Both ends of every stator tooth need a cap that keeps the coil off the steel and guides the wire. Take z = 0 on the stack's end face, with radii from the motor's axis.

- Tooth: 3.4 mm wide from radius 14.3 to 20.4; its tip is 5.4 mm wide, inward to radius 13. Neighbours follow every 30°. The next tooth's stack has a ridge of 0.5 mm radius, centred at radius 22.3 on the slot's middle line; it slides past the cap when the teeth are joined into a ring.
- Stack: a slot 1.2 mm radially by 2.2 mm across at radius 22.2.
- Slot papers (liners): 0.2 mm thick, along the tooth's flanks, the back of its tip and the yoke's face at 20.4, standing out to z = 3.
- Two terminal pins, at the rear end only: 1 mm, at radius 21.8, ±7.5°, feet at z = 3.9. Each has a barb, 1.08 mm across at z = 5, and a 1.7 mm collar just under the board. Wire ends wrap them from z = 6.
- Ring board: rests at z = 8 there.

Stay between radii 13.2 and 23.5. The coil is wound under tension and later potted in epoxy; insulation is class F. That makes 288,000 caps a year.

Guides, pin holes and a locating peg in one small insulating part mean injection moulding. PBT-GF30 V0 is stiff enough to take the winding's pull and is flame-retardant.

The bridge over the tooth is 4 mm high: 3 mm to cover the slot papers' ends, then a 1 mm radius that turns the wire. It is cored from below to walls of about 1 mm.

The inner guide is 6 mm high. The outer one is 8 mm, so the ring board rests on it. Both stay at least 0.17 mm short of the slot's middle line, so neighbouring caps never touch.

Pockets 2.2 mm wide, cut down to z = 6, give the wire ends room round the pins. The pin holes are 0.99 mm, a light press; the pins' barbs do the holding. A peg 2.5 mm long locates the cap in the stack. The mould parts at z = 0, and the walls have draft both ways.

CAD program (CadQuery, mm):

```python
"""Tooth insulator. One end cap: z = 0 lies on the stack. The liners lap its bridge and both guides."""

import math
import cadquery as cq

TEETH = 12
TOOTH_W = 3.4
TIP_BACK = 14.3
YOKE_AT = 20.4
PEG_AT, PEG_HOLE, PEG_PLAY, PEG_L = 22.2, (1.2, 2.2), 0.1, 2.5  # locates an insulator on its stack
HALF_PITCH = 180 / TEETH
LINER_OVER = 3
BRIDGE_R, BRIDGE_WALL, GUIDE_H, INNER_GUIDE_H, GUIDE_IN, GUIDE_OUT, GUIDE_GAP, MOULD_DRAFT = 1, 1, 8, 6, 13.3, 23.1, 0.17, 0.5
BRIDGE_H = LINER_OVER + BRIDGE_R
PIN_D = 1
PIN_R = 21.8
PIN_ANGLE = 7.5
PIN_FOOT = 3.9
PIN_TIGHT = 0.01
TERMINAL_W, TERMINAL_FLOOR = 2.2, 6


def polar(r, angle):
    return r * math.cos(math.radians(angle)), r * math.sin(math.radians(angle))


def circle_of(r, angles):
    return [polar(r, a) for a in angles]


def slope(angle):
    return math.tan(math.radians(angle))


PINS = circle_of(PIN_R, (-PIN_ANGLE, PIN_ANGLE))


def mirrored(corners):
    """Corners on one side of x, and their images on the other."""
    return corners + [(x, -y) for x, y in reversed(corners) if y]


def slot_edge(x, gap):
    """How far across, at x, a line lies that keeps this gap to the middle of the slot."""
    return x * slope(HALF_PITCH) - gap / math.cos(math.radians(HALF_PITCH))


OUTER_GUIDE = mirrored([(YOKE_AT, slot_edge(YOKE_AT, GUIDE_GAP)), (20.9, slot_edge(20.9, GUIDE_GAP)), (22.6, 4.6), (GUIDE_OUT, 2)])  # clear of the next tooth's ridge
INNER_GUIDE = mirrored([(GUIDE_IN, slot_edge(GUIDE_IN, GUIDE_GAP)), (TIP_BACK, slot_edge(TIP_BACK, GUIDE_GAP))])

foot, shoulder, span = TOOTH_W / 2, TOOTH_W / 2 - BRIDGE_H * slope(MOULD_DRAFT), YOKE_AT - TIP_BACK
bridge = (
    cq.Workplane("YZ")
    .workplane(offset=TIP_BACK - 0.5)
    .polyline([(-foot, 0), (foot, 0), (shoulder, BRIDGE_H), (-shoulder, BRIDGE_H)])
    .close()
    .extrude(span + 1)
    .edges("|X and >Z")
    .fillet(BRIDGE_R)
)
outer_guide = cq.Workplane("XY").polyline(OUTER_GUIDE[::-1]).close().extrude(GUIDE_H, taper=MOULD_DRAFT + 0.1)
inner_guide = cq.Workplane("XY").polyline(INNER_GUIDE[::-1]).close().extrude(INNER_GUIDE_H, taper=MOULD_DRAFT + 0.1)

# The bridge is cored from below
core = (
    cq.Workplane("XY")
    .center(TIP_BACK + span / 2, 0)
    .slot2D(span, TOOTH_W - 2 * BRIDGE_WALL)
    .extrude(BRIDGE_H - BRIDGE_WALL, taper=2 * MOULD_DRAFT)
)
peg = (
    cq.Workplane("XY")
    .center(PEG_AT, 0)
    .slot2D(PEG_HOLE[1] - PEG_PLAY, PEG_HOLE[0] - PEG_PLAY, 90)
    .extrude(-PEG_L, taper=4 * MOULD_DRAFT)
)

# Terminal pockets
pockets = (
    cq.Workplane("XY")
    .workplane(offset=GUIDE_H)
    .pushPoints(PINS)
    .rect(5, TERMINAL_W)
    .extrude(TERMINAL_FLOOR - GUIDE_H, taper=2)
)
pin_holes = (
    cq.Workplane("XY")
    .workplane(offset=PIN_FOOT)
    .pushPoints(PINS)
    .circle((PIN_D - PIN_TIGHT) / 2)
    .extrude(GUIDE_H)
)

result = bridge.union(outer_guide).union(inner_guide).cut(core).union(peg).cut(pockets).cut(pin_holes)
```
